- Keeps falling dust off the screw and rail of a linear stage. It must come off by hand, without tools, yet hold when the 2 kg stage and motor are lifted by it.
- Datum: underside of the stage (z), centre plane (y), idler end of the base (x); mm.
- It rests on two saddles, at x -6.5 to 0 and 163 to 170.5. Each is 47.6 wide, with its top at z 58.8 and free undersides at z 43.5, their outer corners rounded 0.5. Under the first saddle, a ledge at z 40.2 reaches out to y ±25. Above z 53 they are only 41 wide.
- At the motor end, two 3 mm pins at y ±9 support it at z 58.8, from x 201.5 to 204.
- Room along x: -6.5 to 204.
- A carriage slides through. Its body reaches y ±22.4 up to z 50.5, and slopes in from there to y ±14.5 at its top, z 57.5; its outer arms start at y ±26, joined to the body below z 39. A tool plate passes at z 62.5.
- Yearly need: 1,000, plus longer versions.

One section along the whole length, with longer versions to come, points to an extruded channel in 6063-T6, sawn to 209.9 mm. That leaves 0.3 mm at each end.

The channel is 50 mm wide and 19.5 high with a 1.2 mm wall. Its lips hang between the carriage's body and arms, 1 mm from the arms and 1.5 mm above the bridge that joins them.

To hold without screws, each lip has a 0.4 mm barb that catches under the saddles; it still clears the carriage's body by 1 mm. The extruder must hold the 47.6 mm between the lips to +0/-0.2, so that they always grip. The lead-in is 15 degrees. The holding flank is a 30 degree ramp, since a square ledge would not release by hand. The roof bows to let the lips spread. I estimate 70 N to free the idler end and 110 N at the other saddle, against 20 N of weight; both are to be tested. With a tool plate fitted, the cover does not come off without tools: it must rise over 18 mm to clear the saddles, and the plate passes 2.5 mm above it, so the plate has to be unscrewed first. A rib runs along each upper corner, inside the saddles' notches.

The model, in build123d:

```python
"""Cover. Here x starts at its idler end, which lies at x -6.2 on the stage; y and z are the stage's."""

from math import radians, tan
from build123d import *

TIP_R = 0.4  # least corner of an extrusion
BASE_L = 204
WALL_TOP = 43
COVER_W, COVER_TOP, COVER_H, COVER_T, COVER_R = 50, 60, 19.5, 1.2, 1.8
COVER_PLAY = 0.3
RIB_Y, RIB_Z = 22, 54.5  # inner corner of the two corner ribs
COVER_FOOT = COVER_TOP - COVER_H
SADDLE_W, SADDLE_TOP = COVER_W - 2 * COVER_T, COVER_TOP - COVER_T  # the cover sits on the two saddles
EAR_Z = WALL_TOP + 0.5
EAR_R = 0.5
BARB, BARB_RAMP, BARB_FLANK = 0.4, 15, 30  # height; angles of lead-in and holding flank
PLATE_T = 8
IDLER_RIM = 1.5
COVER_X = IDLER_RIM - PLATE_T + COVER_PLAY
COVER_L = BASE_L - COVER_PLAY - COVER_X


def mirrored(half):
    """A whole outline from the corners (y, z, radius) of its right half."""
    return half + [(-y, z, r) for y, z, r in reversed(half)]


def cover_outline():
    """Channel with a rib in each corner and a barb inside each lip."""
    outer, inner = COVER_W / 2, SADDLE_W / 2
    root = EAR_Z + EAR_R * (1 - tan(radians(BARB_FLANK / 2)))  # the flank lies on the saddle's rounded lower corner, and holds the roof down
    crest = root - BARB / tan(radians(BARB_FLANK))
    mouth = inner - BARB + (crest - COVER_FOOT) * tan(radians(BARB_RAMP))
    return mirrored([
        (RIB_Y, SADDLE_TOP, 0.6), (RIB_Y, RIB_Z, 1), (inner, RIB_Z, 0.6),
        (inner, root, TIP_R), (inner - BARB, crest, TIP_R), (mouth, COVER_FOOT, TIP_R),
        (outer, COVER_FOOT, TIP_R), (outer, COVER_TOP, COVER_R)])


def profile(outline, plane=Plane.XY):
    """A sketch from corners with their radii."""
    with BuildSketch(plane) as sketch:
        Polygon(*[(u, v) for u, v, _ in outline], align=None)
        for radius in sorted({r for _, _, r in outline if r}):
            corners = [Vector(u, v) for u, v, r in outline if r == radius]
            fillet([v for v in sketch.vertices() if any((Vector(v) - c).length < 1e-6 for c in corners)], radius)
    return sketch.sketch


with BuildPart() as cover:
    extrude(profile(cover_outline(), Plane.YZ), COVER_L, dir=(1, 0, 0))

result = cover.part
```
